The nose piece of a robot mower leads two dock probes to the contacts behind it. Positions are across from the middle plane, ahead of the rear axle and above the ground. The probes are 8 mm thick, at ±34 and 118 up. The contact holder begins 424 ahead with pockets 51 x 26.5 mm, and its ears need screw seats at ±68, 414 ahead, 118 up. The part fills an opening in the shell that reaches 141 up and is about 243 wide at the foot, 42 up, continues the shell's curved skin to about 454 ahead, and leaves the middle free below 90 for a comb. The shell offers screw bosses from above at ±44, 410 ahead, 140.7 up, and webs to screw to at ±84, 415 ahead, 99 up. Its ledges back the part's legs beside the comb: their faces are 433 ahead, from 41 to 100 up, and reach in to ±117 at the foot and ±100 from 75 up. Bumps reach about 100 N. Sun and rain; 50,000 a year.

The mower arrives a little crooked, so each opening is a funnel. It narrows from about 68 x 38 mm at the mouth, where the skin cuts it, to 49 x 26 at the throat, over 16 to 27 mm, which draws in about 5 mm of sideways error, set by the steeper inner flanks, and 6 mm of height. The throat is smaller than the holder's pocket, so a probe finds no edge to catch on.

ASA stands the sun without a coat of paint. The part is drawn forward, and funnels, bosses and lugs all lie along that draw.

The skin is 3 mm thick and the funnels 2.4 across the draw, which leaves about 1.8 square to their slanting outer flanks. Two lugs at the top slide in from the front under the shell's bosses. Their screw slots are open to the rear, so they need no slides in the mould. Four bosses on the back take the screws from the holder and the shell's webs, and a knock passes through the outer two into the shell. The legs beside the comb are only 5 to 6 mm wide; a knock there bends them back about 1 mm, until they rest on the shell's ledges. The bridge between the mouths is set back by 2.5 mm.

The part in CadQuery (millimetres):

```python
"""Charging surround. X runs across from the middle plane, Y = 0 is the rear axle and ahead is -Y, the ground is z = 0."""

import math
import cadquery as cq

SIDES = (1, -1)
WALL = 3
DRAFT = 1
SKIRT_Z = 42
SKIN_CORNERS = (7, 11)
SKIN_STEPS = (44, 37, 29, 30, 34, 50, 62, 70, 85, 85, 95, 68, 66)
FLANK = [
    [(x, y, SKIRT_Z) for x, y in ((0, -462), (48, -459), (88, -450), (120, -438), (146, -424), (164, -410), (173, -396), (176, -386), (176, -300), (177, -190), (176, -70), (160, 96), (82, 115), (0, 121))],
    [(0, -459, 62), (47, -456, 62), (86, -447, 62), (116, -435, 63), (141, -420, 65), (159, -403, 68), (169, -387, 72), (173, -375, 76), (172.5, -288, 80), (174, -175, 82), (173, -62, 84), (158, 94, 84), (81, 113, 84), (0, 119, 84)],
    [(0, -456, 80), (46, -453, 80), (84, -444, 80), (112, -431, 82), (134, -413, 87), (151, -390, 93), (163, -362, 99), (170, -336, 105), (168.5, -250, 115), (171, -152, 121), (169, -50, 124), (154, 89, 124), (79, 109, 124), (0, 115, 124)],
    [(0, -452, 100), (45, -449, 100), (83, -440, 100), (108, -427, 104), (129, -406, 112), (146, -375, 122), (159, -324, 135), (165, -262, 146), (166, -190, 160), (163, -110, 168), (158, -30, 172), (146, 77, 172), (75, 98, 172), (0, 104, 172)],
    [(0, -449, 120), (45, -446, 120), (82, -436, 120), (106, -423, 127), (127, -402, 137), (146, -365, 150), (158, -290, 175), (158, -180, 201), (149, -132, 209), (143, -76, 213), (138, -14, 219), (134, 50, 221), (68, 76, 221), (0, 84, 221)]]
PORT_Z = 118
NOSE_TOP = [(80, 120), (70, 133), (56, 141)]
NOSE_FOOT, NOSE_ARCH = (127, 30), [(120, 30), (102, 67), (56, 90)]
MOUTH = [(4, 98), (56, 98), (72, 105), (79, 117), (68, 131), (54, 138), (4, 138)]
THROAT = [(10, 105), (48, 105), (56, 109), (59, 118), (56, 127), (48, 131), (10, 131)]
MOUTH_Y, MOUTH_TURN, MOUTH_LEAN, THROAT_Y = -453, 7, 9, -424
BRIDGE_W, BRIDGE_DEPTH = 30, 2.5
NOSE_SCREW = (44, -410, 140.7)
NOSE_PROP = (84, -415.2, 99)
HOLDER_SCREW = (68, -414)
CLEAR = 3.9
SMALL_PILOT = 2.3
SMALL_BOSS = 6.4

FRONT = cq.Location(cq.Plane.named("XZ"))  # sketch in X and Z; its z is -Y
SIDE = cq.Location(cq.Plane.named("YZ"))  # sketch in Y and Z; its z is X


def flip(p):
    return cq.Vector(-p.x, p.y, p.z)


def spline(points, steps):
    parameters = [0.0]
    for step in steps:
        parameters.append(parameters[-1] + step)
    return cq.Edge.makeSpline(points, parameters=parameters)


def ring(half):
    """The closed line through half and its mirror image, with a corner at two of its points on each side."""
    a, b = SKIN_CORNERS
    steps = list(SKIN_STEPS)
    return [spline([flip(p) for p in half[a:0:-1]] + half[:a + 1], steps[:a][::-1] + steps[:a]),
            spline(half[a:b + 1], steps[a:b]),
            spline(half[b:] + [flip(p) for p in half[-2:b - 1:-1]], steps[b:] + steps[b:][::-1]),
            spline([flip(p) for p in half[b:a - 1:-1]], steps[a:b][::-1])]


def skin(rows, flowing):
    """The solid through rows, of which the first and last are flat. The first few flow into each other; each further one is a crease."""
    rings = [ring(row) for row in rows]
    wires = [cq.Wire.assembleEdges(r) for r in rings]
    faces = [f for f in cq.Solid.makeLoft(wires[:flowing]).Faces() if f.geomType() != "PLANE"]
    for low, high in zip(rings[flowing - 1:], rings[flowing:]):
        faces += [cq.Face.makeRuledSurface(a, b) for a, b in zip(low, high)]
    faces += [cq.Face.makeFromWires(wires[0]), cq.Face.makeFromWires(wires[-1])]
    return cq.Solid.makeSolid(cq.Shell.makeShell(faces)).fix()


def inset(rows, depth):
    """The rows of the skin that lies depth inside the one through rows, mitred at its creases."""
    def moved(i, k):
        row, p = rows[i], rows[i][k]
        padded = [flip(row[1]), *row, flip(row[-2])]
        back, ahead = p - padded[k], padded[k + 2] - p
        along = [back, ahead] if k in SKIN_CORNERS else [back * (1 / back.Length ** 2) + ahead * (1 / ahead.Length ** 2)]
        up = [rows[j + 1][k] - rows[j][k] for j in (i - 1, i) if 0 <= j < len(rows) - 1]
        normals = [u.cross(a).normalized() for a in along for u in up]
        shift = cq.Vector(0, 0, 0)
        for _ in range(16):
            change = cq.Vector(0, 0, 0)
            for n in normals:
                change = change + n * (depth - n.dot(shift))
            shift = shift + change * (1 / len(normals))
        return p + shift
    return [[moved(i, k) for k in range(len(row))] for i, row in enumerate(rows)]


def level(row, z):
    return [cq.Vector(p.x, p.y, z) for p in row]


def cone(d, tip, length, draft=DRAFT):
    """A round boss or hole, d across at its tip, that narrows ahead."""
    return cq.Solid.makeCone(d / 2, d / 2 - length * math.tan(math.radians(draft)), length, cq.Vector(*tip), cq.Vector(0, -1, 0))


def both(shape):
    return [shape, shape.mirror("YZ")]


def pairs(points):
    """Each point and its mirror image."""
    return [(side * p[0], *p[1:]) for p in points for side in SIDES]


def around(half):
    """The outline of which half is the left side, foot to top."""
    return [*half, *((-x, y) for x, y in reversed(half) if x)]


def oblong(w, h, x=0, y=0):
    return [(x + w / 2, y - h / 2), (x + w / 2, y + h / 2), (x - w / 2, y + h / 2), (x - w / 2, y - h / 2)]


def outline(points, radius, grow, z, place):
    """A wire: the anticlockwise polygon with round corners, grown all round."""
    points, corners = [cq.Vector(*p, z) for p in points], []
    for k, p in enumerate(points):
        a, b = (p - points[k - 1]).normalized(), (points[(k + 1) % len(points)] - p).normalized()
        out = (a + b).cross(cq.Vector(0, 0, 1)) * (1 / (1 + a.dot(b)))
        turn, p = math.copysign(1, a.cross(b).z), p + out * grow
        r = radius[k] if isinstance(radius, list) else radius
        if r:
            r = max(r + turn * grow, 0.3)
            reach = r * math.sqrt(out.Length ** 2 - 1)
            corners.append([p - a * reach, p - out * (turn * r * (1 - 1 / out.Length)), p + b * reach])
        else:
            corners.append([p])
    edges = []
    for corner, following in zip(corners, corners[1:] + corners[:1]):
        if len(corner) > 1:
            edges.append(cq.Edge.makeThreePointArc(*corner))
        edges.append(cq.Edge.makeLine(corner[-1], following[0]))
    return cq.Wire.assembleEdges(edges).moved(place)


def prism(points, z0, z1, place, grow=0, draft=DRAFT):
    """The outline at z0, lofted to z1 where it is drawn in by the draft."""
    drawn_in = grow - abs(z1 - z0) * math.tan(math.radians(draft))
    return cq.Solid.makeLoft([outline(points, 0, grow, z0, place), outline(points, 0, drawn_in, z1, place)], True)


def nose(depth=0):
    """The shell's flanks carried on across the nose and up past the top of the part."""
    flank = [[cq.Vector(*p) for p in row] for row in FLANK]
    rows = flank + [[p + cq.Vector(0, 5, 24) for p in flank[-1]]]
    rows = inset(rows, depth) if depth else rows
    return skin([level(rows[0], SKIRT_Z - depth), *rows[1:], level(rows[-1], 260 + depth)], len(FLANK))


def funnel(grow=0):
    mouth = (cq.Location(cq.Vector(0, MOUTH_Y, PORT_Z))
             * cq.Location(cq.Vector(0, 0, 0), cq.Vector(0, 0, 1), MOUTH_TURN)
             * cq.Location(cq.Vector(0, 0, 0), cq.Vector(1, 0, 0), 90 - MOUTH_LEAN)
             * cq.Location(cq.Vector(0, -PORT_Z, 0)))
    return cq.Solid.makeLoft([outline(MOUTH, [6, 12, 12, 8, 12, 12, 6], grow, 0, mouth), outline(THROAT, 7, grow, -THROAT_Y, FRONT)], True)


def bridge(grow=0):
    """The recess that sets the web between the two mouths back."""
    side = [(MOUTH_Y - 3, MOUTH[0][1] + 0.4), (THROAT_Y, THROAT[0][1] + 0.2), (THROAT_Y, THROAT[-1][1] - 0.2), (MOUTH_Y + 3, MOUTH[-1][1] - 0.5)]
    return prism(side, -BRIDGE_W / 2, BRIDGE_W / 2, SIDE, grow, 0).cut(nose(BRIDGE_DEPTH + grow))


def across(points, radius):
    """The outline seen from the front, carried through the whole nose."""
    return cq.Workplane(obj=cq.Solid.extrudeLinear(outline(points, radius, 0, 400, FRONT), [], cq.Vector(0, -70, 0)))


def group(shapes):
    return cq.Workplane("XY").newObject(shapes)


x, y, z = NOSE_SCREW
bosses = pairs([(*HOLDER_SCREW, PORT_Z), NOSE_PROP])
body = nose()

# screw holes that are open toward the rear
slots = (
    cq.Workplane("XY", origin=(0, 0, z - 5))
    .pushPoints([(side * x, y + 5) for side in SIDES])
    .slot2D(10 + CLEAR, CLEAR, 90)
    .extrude(7)
)

result = (
    cq.Workplane(obj=body)
    .cut(group([nose(WALL)]))
    .union(group([*both(funnel(2.4)), bridge(2.3)]))
    .union(group([prism(oblong(16, WALL, side * x, z - WALL / 2 + 0.25), 446, -y - 7, FRONT, draft=0.5) for side in SIDES]))
    .union(group([cone(SMALL_BOSS, tip, 24, -DRAFT) for tip in bosses]))
    .intersect(group([body]))
    .intersect(across(around([NOSE_FOOT, *NOSE_TOP]), [0, 0, 14, 14, 14, 14, 0, 0]))
    .cut(across(around(NOSE_ARCH), [0, 8, 12, 12, 8, 0]))
    .cut(group([*both(funnel()), bridge()]))
    .cut(slots)
    .cut(group([cone(SMALL_PILOT, tip, 15 if tip[2] == PORT_Z else 20, 0.6) for tip in bosses]))
)
```
